A sprung hook keeps a stair climber's folded tracks against its frame. It needs a mount on which it can turn 20 degrees when pressed by thumb. The datum is the hook's pin axis, which lies level, 12 mm in front of the mounting plate.

- Mounting plate: 70 mm high, centred on the pin; it reaches 19.5 mm to the left of the hook's middle and 14.5 mm to the right. Four M4 clearance holes, centred on the hook, 14 mm apart across and 48 mm apart in height.
- On the 6 mm pin sit the hook and two sleeves, 25 mm wide together.
- A compression spring, 9 mm outside, pushes the hook from 16 mm above the pin. It must not wander.
- At rest, the hook's heel needs a stop 10 mm behind the pin axis, 10 to 16 mm below it.
- Pull on the hook: 200 N, straight forward.
- Exposed to rain. One per truck, 300 trucks a year.

A folded U does the whole job: two ears for the pin and a base for screws, spring and stop. It is laser-cut from 2 mm S355, bent twice and zinc-plated.

The ears stand 25.5 mm apart inside, which leaves 0.5 mm of play beside the hook and its sleeves. They end in a 7 mm radius round the pin hole. The two holes are reamed in line after bending, because bending alone would not align them. At 200 N each ear bears 100 N on 6 x 2 mm, about 8 MPa.

The base's 2 mm thickness brings its front face to 10 mm behind the pin, where the heel has to stop. A 9.6 mm hole holds the spring's end sideways, and the spring stands on the mounting plate behind. The base is 62 mm high, so the four screws sit above and below the ears, where a key reaches them.

The part in build123d (millimetres):

```python
"""Latch body. Its origin lies on the mounting plate's front face, 12 mm behind the pin axis; y points forward and z up."""

from build123d import *

SIDES = (1, -1)
CLEAR = {2.5: 2.9, 3: 3.4, 4: 4.5, 5: 5.5, 6: 6.6, 8: 9, 10: 11}  # clearance holes, ISO 273 medium
LATCH = (31, 620)
LATCH_BASE_U, LATCH_T, LATCH_INSIDE, LATCH_H, LATCH_EAR = 19, 2, 25.5, 62, 14
LATCH_SCREWS = (14, 48)
LATCH_PIN_D = 6
LATCH_X, LATCH_PIN_Y = LATCH_INSIDE / 2 + LATCH_T, LATCH[0] - LATCH_BASE_U
SPRING_D = 9
SPRING_W = 16
MIN_Z = (Align.CENTER, Align.CENTER, Align.MIN)


def along(at, z, x=None):
    """The place at a point whose Z axis points along z."""
    return Plane(origin=at, x_dir=x, z_dir=z).location


def inward(side, x, y, z):
    return along((side * x, y, z), (-side, 0, 0), (0, 1, 0))


def folded(corners, t, r):
    """The section of a folded sheet whose outside runs through the corners, turning left at each."""
    points = [Vector(*c) for c in corners]
    normals = [(b - a).normalized().rotate(Axis.Z, 90) for a, b in zip(points, points[1:])]
    inside = [p + (m + n) * (t / (1 + m.dot(n))) for p, m, n in zip(points, normals[:1] + normals, normals + normals[-1:])]
    with BuildSketch() as section:
        Polygon(*points, *reversed(inside), align=None)
        for bends, radius in ((inside[1:-1], r), (points[1:-1], r + t)):
            fillet([section.vertices().sort_by_distance(at)[0] for at in bends], radius)
    return section.sketch


with BuildPart() as body:
    ears = [(-LATCH_X, LATCH_PIN_Y), (-LATCH_X, 0), (LATCH_X, 0), (LATCH_X, LATCH_PIN_Y)]
    extrude(folded(ears, LATCH_T, LATCH_T), amount=LATCH_EAR / 2, both=True)
    with Locations(*[inward(s, LATCH_X, LATCH_PIN_Y, 0) for s in SIDES]):
        Cylinder(LATCH_EAR / 2, LATCH_T, align=MIN_Z)
        Hole(LATCH_PIN_D / 2)
    with BuildSketch(Plane.XZ):
        RectangleRounded(LATCH_INSIDE - 2 * LATCH_T, LATCH_H, 2)
        with GridLocations(*LATCH_SCREWS, 2, 2):
            Circle(CLEAR[4] / 2, mode=Mode.SUBTRACT)
        with Locations((0, SPRING_W)):  # seats the spring
            Circle((SPRING_D + 0.6) / 2, mode=Mode.SUBTRACT)
    extrude(amount=-LATCH_T)

result = body.part
```
